Between a robot's eyes, two eyelid shafts meet end to end, and this single piece supports both inner ends; one a year. Each shaft ends in its own ball bearing, 2 x 5 x 1.5 mm, on an axis 19 mm above the flat floor that the piece stands on. The floor is 6 mm thick, and its screws' heads bear 2.2 mm deep in its underside. The belt pulleys on the shafts leave 1.9 mm free on either side of the middle plane. The belts run to the rear, and each pulls its bearing that way with up to 20 N.

The pulleys leave 3.8 mm, and two bearings side by side take 3.0 mm. A 3.2 mm plate holds both and clears each pulley by 0.3 mm.

One straight 4.99 mm bore takes both bearings in a light press, one from each side. That keeps the two shafts in line. Each mouth has a 0.2 mm lead-in; without it, the bearing on that side would start on a sharp edge.

The belts pull 40 N to the rear, 19 mm above the floor, and try to tip the plate backwards. So its foot reaches 16 mm behind the axis but only 1 mm in front. Two M1.6 screws from below hold it; a larger thread would leave too little wall in a 3.2 mm edge, where M1.6 leaves 0.8 mm on each side. They bite about 4 mm.

The plate is milled from 6061-T6, since the bore and the foot must be square to each other.

The part in CadQuery (millimetres):

```python
"""Middle plate. Holds the inner ends of both upper lid shafts, so that each belt pulls between two bearings.

Origin on the shafts' axis, in the middle plane; +y points to the rear, and the plate stands on the floor at z = -19."""

import math
import cadquery as cq

FLOOR_Z = (-25, -19)
MIDDLE_PLATE_HALF = 1.6
PRESS = 0.02
LEAD_IN = 0.2
BEARING_OUTSIDE = 5  # 682

SCREW_D = 1.6
SCREW_LENGTH = 8
PITCH = 0.35
SCREW_SEAT_Z = FLOOR_Z[0] + 2.2
SCREW_SPOTS = [(0, y) for y in (3, 12)]


def wrap(plane, *circles):
    """The outline that a string takes anticlockwise round circles (u, v, radius); radius 0 is a corner."""
    runs = []
    for (u0, v0, r0), (u1, v1, r1) in zip(circles, circles[1:] + circles[:1]):
        turn = math.atan2(v1 - v0, u1 - u0) - math.acos((r0 - r1) / math.hypot(u1 - u0, v1 - v0))
        u, v = math.cos(turn), math.sin(turn)
        runs.append(((u0 + u * r0, v0 + v * r0), (u1 + u * r1, v1 + v * r1)))
    sketch = cq.Workplane(plane).moveTo(*runs[0][0])
    for (_, end), (following, _) in zip(runs, runs[1:] + runs[:1]):
        sketch = sketch.lineTo(*end)
        if math.dist(end, following) > 1e-6:
            sketch = sketch.tangentArcPoint(following, relative=False)
    return sketch.close()


plate = wrap("YZ", (-1, FLOOR_Z[1], 0), (16, FLOOR_Z[1], 0), (12, -10, 4), (0, 0, 5)).extrude(MIDDLE_PLATE_HALF, both=True)

# one straight bore, with a lead-in at each mouth for the bearing from that side
seat_d = BEARING_OUTSIDE - PRESS / 2
plate = plate.cut(cq.Workplane("YZ").circle(seat_d / 2).extrude(MIDDLE_PLATE_HALF, both=True))
plate = plate.edges("%CIRCLE").edges(cq.selectors.RadiusNthSelector(0)).chamfer(LEAD_IN)

# Threads to two pitches past the tips and their tap drills
screw_seats = cq.Workplane("XY", origin=(0, 0, SCREW_SEAT_Z)).pushPoints(SCREW_SPOTS)
threads = screw_seats.circle(SCREW_D / 2).extrude(SCREW_LENGTH + 2 * PITCH)
tap_drills = screw_seats.circle((SCREW_D - PITCH) / 2).extrude(SCREW_LENGTH + 4 * PITCH)
plate = plate.cut(threads).cut(tap_drills)

result = plate
```
